The blower of a robot vacuum must breathe out through a vent in the round rear wall, not into the body, where dust would settle on the electronics. The air passes a foam pad on its way.

Datum: the body's centre, on the chassis floor's upper face; x backwards, y to the right, z up; mm.

- Blower outlet: x 60 to 82, z 1 to 20.5, ending at y -110. It sits on rubber and must not be touched.
- Vent: slots, 250 mm² in all, from 60° to 71° left of the x axis, z 8.5 to 28.5. The inner face of their panel is at a radius of about 161.4; above z 29.5 its frame stands in to 159.7.
- Foam: 27.4 × 28.5 × 6, changed only in repair.
- Screw bosses, 5 high, for 2.2 screws: (48.5, -124), (48.5, -140).
- Room: radius 159.4, at a lip on the floor that ends at z 5.5; a tower 9.7 across at (90, -124); z 53.
- Pressure: at most 2,700 Pa.
- 100,000 a year.

At 2,700 Pa the roof sees only about 3 N, so thin ABS will do. The chassis floor already closes one side, and I leave the duct open there. It becomes a simple hood with 2 mm walls that comes straight out of its mould.

It spans x 53 to 84.4, which clears the tower by 0.8 mm, and is 30.5 mm high. The outer end is open and follows a radius of 159 mm, about 2.5 mm short of the vent's panel. Left bare, that would miss the need: past the side walls and the roof some 150 mm² would lie open to the body, against 250 mm² of slots, so about a third of the air could turn back inside. So soft foam tape, 3 mm thick, is glued outside round this end from z 6 up, where the panel and its frame squeeze it. It stands 2 mm past the roof and 4 mm past the side wall by the tower, but 5 mm past the wall with the ears: there the panel runs aslant, 3 to 4 mm beyond the wall's rounded end, and 4 mm of tape would barely touch it. Below the tape, at the lip, some 7 mm² stay open, about 3% of the slots. The panel slides down over the tape when the shell is fitted, so the first parts must show that the tape doesn't roll over.

The inner wall has a window 23.4 mm wide and 21 mm high. The blower's outlet reaches 4 mm through its plane. A window 22.9 mm wide, flush with the side wall, would leave only 0.3 and 0.2 mm beside the outlet's upper corners, since the draft narrows it: too little for a blower that shakes on rubber. So the window runs from x 59.3 to 82.7 at the floor, 0.3 mm into the side wall, which keeps 1.7 mm there; at least 0.5 mm stays free all round.

That gap misses the need. Almost 60 mm² lie open round the outlet; against 250 mm² of slots, about a fifth of the air would blow into the body even with the outer end sealed. Only something soft that bears on the outlet can close it, and the brief forbids any touch. So no cure lies within the brief, and before the mould is cut the buyer must be asked to allow a collar of soft foam round the outlet, lightly squeezed against the inner wall and the chassis floor. Without the collar this leak stays. The model below shows the moulding alone, without any foam.

Four ribs stand 1.9 mm out from the side walls in two pairs. The gap between them narrows from 6.3 mm at the open edge to 5.8 mm under the roof, so the 6 mm foam slides in from below, before the duct is fitted, and is gripped at the top. Two ears on one side take the screws.

CAD program (CadQuery, mm):

```python
"""Exhaust duct. Here z is measured from the ground: the chassis floor's upper face is at 14.5."""

import math
import cadquery as cq

WALL = 2
DRAFT = 0.5
FLOOR_Z = 14.5
SMALL_CLEAR = 2.4
FAN_X = (60, 82)
DUCT_X, DUCT_Y, DUCT_TOP, DUCT_EARS, FOAM_Y = (53, 84.4), -106, 45, [(48.5, -124), (48.5, -140)], -126


def polar(r, degrees, about=(0, 0)):
    return about[0] + r * math.cos(math.radians(degrees)), about[1] + r * math.sin(math.radians(degrees))


def prism(x0, x1, y0, y1, z0, z1):
    """The rectangle at z0, extruded up to z1 and narrowing by the draft."""
    return (
        cq.Workplane("XY", origin=((x0 + x1) / 2, (y0 + y1) / 2, z0))
        .rect(x1 - x0, y1 - y0)
        .extrude(z1 - z0, taper=DRAFT)
    )


def duct_ear(at):
    """A band drawn tight round the ear's end and its wider root in the wall."""
    root = (DUCT_X[0], at[1])
    r_end, r_root = 2.8, 3
    angle = math.degrees(math.acos((r_end - r_root) / (root[0] - at[0])))
    return (
        cq.Workplane("XY", origin=(0, 0, FLOOR_Z + 5))
        .moveTo(*polar(r_end, angle, at))
        .threePointArc(polar(r_end, 180, at), polar(r_end, -angle, at))
        .lineTo(*polar(r_root, -angle, root))
        .threePointArc(polar(r_root, 0, root), polar(r_root, angle, root))
        .close()
        .extrude(WALL)
    )


def duct_blank():
    """Foam tape, glued outside round its outer end, seals it to the vent's panel."""
    outline = (
        cq.Sketch()
        .push([(sum(DUCT_X) / 2, (DUCT_Y - 170) / 2)])
        .rect(DUCT_X[1] - DUCT_X[0], DUCT_Y + 170)
        .reset()
        .circle(159, mode="i")
        .reset()
        .vertices()
        .fillet(1)
    )
    return (
        cq.Workplane("XY", origin=(0, 0, FLOOR_Z))
        .placeSketch(outline)
        .extrude(DUCT_TOP - FLOOR_Z, taper=DRAFT)
    )


x0, x1 = DUCT_X
duct = duct_blank()
for ear in DUCT_EARS:
    duct = duct.union(duct_ear(ear))

duct = duct.cut(prism(x0 + WALL, x1 - WALL, -170, DUCT_Y - WALL, FLOOR_Z, DUCT_TOP - WALL))
# the outlet's window, cut 0.3 into the side wall
duct = duct.cut(prism(FAN_X[0] - 0.7, FAN_X[1] + 0.7, DUCT_Y - 5, DUCT_Y + 1, FLOOR_Z, FLOOR_Z + 21))

# ribs that hold the foam, narrowing downwards (on "YX" the local axes are y, x)
ribs = (
    cq.Workplane("YX", origin=(0, 0, DUCT_TOP - 1))
    .pushPoints([(y, x) for x in (x0 + 1 + 1.6, x1 - 1 - 1.6) for y in (FOAM_Y - 0.7, FOAM_Y + 6.7)])
    .rect(1.6, 3.2)
    .extrude(DUCT_TOP - 1 - (FLOOR_Z + 0.5), taper=DRAFT)
)
duct = duct.union(ribs)

duct = duct.cut(
    cq.Workplane("XY", origin=(0, 0, FLOOR_Z))
    .pushPoints(DUCT_EARS)
    .circle(SMALL_CLEAR / 2)
    .extrude(DUCT_TOP - FLOOR_Z)
)

result = duct
```
